The suction fan of a street sweeper lies flat between a shelf and a lid. This part is the wall that gathers the air round the wheel and leads it to the outlet.

Datum: the fan's axis on the shelf's upper face; x forward, y left.
- The wheel is 340 mm across and turns anticlockwise, seen from above, at 4,200 rpm.
- The lid's underside is 90 mm above the shelf.
- Air, 0.4 m³/s, leaves rearward through slots in a wall at x = -258, between y = 0 and y = 255.
- A flat tongue plate runs from (-258, 0) to (-189, 111); the part must meet its front end.
- Lid spacers 12 mm across stand outside the air path at (215, 235), (215, -195), (-185, -200) and (-225, -100).
- The shelf ends at x = 275 and y = ±270.
- The air is filtered but damp. 100 a year.

Air joins the stream all round the wheel, so the passage has to widen in the direction of rotation. The gap to the wheel starts at 15 mm beside the tongue, and grows to 45 mm on the right, 65 mm in front and 85 mm on the left, where the wall runs straight back to the outlet.

A true spiral isn't needed for this. Three arcs with inside radii of 185, 215 and 235 mm, joined by short straights, come close to it and can be rolled from one strip. The strip is 2 mm S235, cut 90 mm wide by the laser so that it fills the space between shelf and lid. It is welded to the shelf and powder coated.

The wall ends at y = 110, against the tongue. The throat there is 145 x 90 mm, or 0.013 m², so the air leaves at about 31 m/s before the tongue lets it spread. The arcs cut the corners well inside the four spacers.

The part in CadQuery (millimetres):

```python
"""Fan scroll."""

import cadquery as cq

BULKHEAD_X, BULKHEAD_T = 785, 2
FAN_X = 1045
SCROLL_H = 90
SCROLL = [(BULKHEAD_X + BULKHEAD_T - FAN_X, 255), (235, 255, 235), (235, -215, 215), (-185, -215, 185), (-185, 110)]

t = 2
(mouth, top), (right, _, r1), (_, bottom, r2), (left, _, r3), (_, tongue) = SCROLL

result = (
    cq.Workplane("XY")
    # inner face, from the mouth round to the tongue
    .moveTo(mouth, top)
    .lineTo(right - r1, top)
    .tangentArcPoint((right, top - r1), relative=False)
    .lineTo(right, bottom + r2)
    .tangentArcPoint((right - r2, bottom), relative=False)
    .lineTo(left + r3, bottom)
    .tangentArcPoint((left, bottom + r3), relative=False)
    .lineTo(left, tongue)
    # outer face, back to the mouth
    .lineTo(left - t, tongue)
    .lineTo(left - t, bottom + r3)
    .tangentArcPoint((left + r3, bottom - t), relative=False)
    .lineTo(right - r2, bottom - t)
    .tangentArcPoint((right + t, bottom + r2), relative=False)
    .lineTo(right + t, top - r1)
    .tangentArcPoint((right - r1, top + t), relative=False)
    .lineTo(mouth, top + t)
    .close()
    .extrude(SCROLL_H)
)
```
